Please design the seat that carries a clear protective disc in front of a downward-looking camera on a foam aircraft. Each aircraft has two, so 2,000 a year.

Take the lens axis and the seat's lower face as datum. The disc is 39 mm across and 2 mm thick, with two 2.4 mm holes 31 mm apart, and is changed in the field with M2 x 6 screws from below. The seat goes into a 40.2 mm foam bore, 6 mm deep, and bears upward on a foam cradle with a 23 mm lens hole. The lens barrel, 22 mm across, comes down to 1 mm above the datum face. Its entrance pupil is about 5 mm above the datum, and it sees 95° across the corners. A stone can push the disc up with 110 N.

Foam cannot hold a screw that is undone in the field, so the seat has to supply the threads and spread the stone's load. A flat ring does both. It is milled from 6 mm ABS sheet, which glues well and taps cleanly, and needs no mould. A laser would melt the edges of ABS this thick and give off poisonous fumes, hydrogen cyanide among them.

The outside is 40 mm, leaving 0.1 mm for glue in the bore. The inside is 24 mm, 1 mm clear of the barrel all round. From the pupil the bore's edge lies at atan(12/5) = 67°, well outside the 47.5° half angle.

Two M2 threads go right through, 15.5 mm from the axis. After the 2 mm disc, each screw has 4 mm of thread, twice its diameter. There is 2.5 mm of material between thread and bore.

The ring's upper face is about 800 mm², so 110 N presses on the cradle with only 0.14 MPa.

The part in CadQuery (millimetres):

```python
"""Pane seat."""

import cadquery as cq

LENS_WAY_D = 24
SEAT_D = 40
SEAT_T = 6
PANE_SCREW = (2, 6)
PANE_SCREWS = [(0, -15.5), (0, 15.5)]


def seat_blank():
    return tube(SEAT_D, LENS_WAY_D, SEAT_T)


def tube(diameter, bore, length):
    return cq.Workplane("XY").circle(diameter / 2).circle(bore / 2).extrude(length)


result = (
    seat_blank()
    .faces(">Z")
    .workplane(origin=(0, 0, SEAT_T))
    .pushPoints(PANE_SCREWS)
    .hole(PANE_SCREW[0])  # M2
)
```
